Two indicator lamps, green for status and red for charge, sit on a board inside a toy truck's case. The child must see them from above. Heights are in mm from the outside of the case's top wall.
- The wall is 2 thick. Its opening is 2.6 across and 4.2 along the truck, and is halved by the seam between the case's two sides.
- The board stands upright, parallel to the seam, with its face 2.2 from it.
- Both lamps shine sideways, toward the seam, from 6.7 below the top. They sit one behind the other, within the opening's length.
- The piece must stay in without glue or screws, and must not fall inside when pressed.
- 30,000 a year.

The light must turn from sideways to upward, so the foot of the guide is cut at 45 degrees. Polycarbonate reflects totally beyond about 39 degrees, so the cut needs no mirror coating. It is moulded as one profile 4 mm long, which covers both lamps. The mould opens along that length, so the cut, the near face and the head are formed by the wall of the cavity, and it is this wall that must be polished. Without draft, the profile would drag on that wall as it is pushed out, so its sides taper by 0.5 degrees from one end to the other, which takes 0.035 off each side at the small end.

The stem is 2.4 thick at the large end, with 0.1 of play on each side in the opening, and 2.33 at the small end, with 0.13. Its near face stands at least 1.0 from the board, which leaves room for the lamps.

Since the seam halves the opening, the case itself can hold the guide. Two pairs of 1 mm flanges straddle the wall, 2.2 apart for its 2 mm, and lap the opening by 0.9 on each side. The guide is laid in one half and shut in by the other. Its head stands 1.1 proud. At the small end the flanges are 0.93 thick, 2.27 apart and lap by 0.87, and the head stands 1.07 proud. Both lamps share one guide, so their colours mix if both are lit.

The model, in CadQuery:

```python
"""Light guide. Two pairs of flanges straddle the top wall; the slanted foot turns the light of both lamps upward.

x runs across the truck from the seam, away from the board; z runs along the truck.
y points up from the middle of the case's height, so the outside of the top wall is at y = 19.9.
LED_AT is measured on the board, whose y points down.
"""

import cadquery as cq

CASE_H = 39.8
CASE_WALL = 2
RUN = 0.2
LED_AT = (-0.5, -13.2)
LIGHT_GUIDE_L, LIGHT_GUIDE_W = 4, 2.4
LIGHT_GUIDE_DRAFT = 0.035  # off each side at the small end: 0.5 degrees over the length

r, top, lamps = LIGHT_GUIDE_W / 2, CASE_H / 2 + 0.1, -LED_AT[1]
under = top - CASE_WALL - RUN


def outline(inset):
    side, cut = r - inset, 0.5 - inset * 2**0.5  # the slanted foot moves in as far as the sides do
    low, high = (under - 1 + inset, under - inset), (top + inset, top + 1 - inset)
    flanges = [(side, low[0]), (side + 1, low[0]), (side + 1, low[1]), (side, low[1]), (side, high[0]), (side + 1, high[0]), (side + 1, high[1])]
    return [(cut - side, lamps - side), (side, lamps + side - cut), *flanges, *[(-x, y) for x, y in reversed(flanges)], (-side, lamps - side)]


# the large end, then the small one
guide = (
    cq.Workplane("XY", origin=(0, 0, -LIGHT_GUIDE_L / 2))
    .polyline(outline(0)).close()
    .workplane(offset=LIGHT_GUIDE_L)
    .polyline(outline(LIGHT_GUIDE_DRAFT)).close()
    .loft(ruled=True)
)

result = guide
```
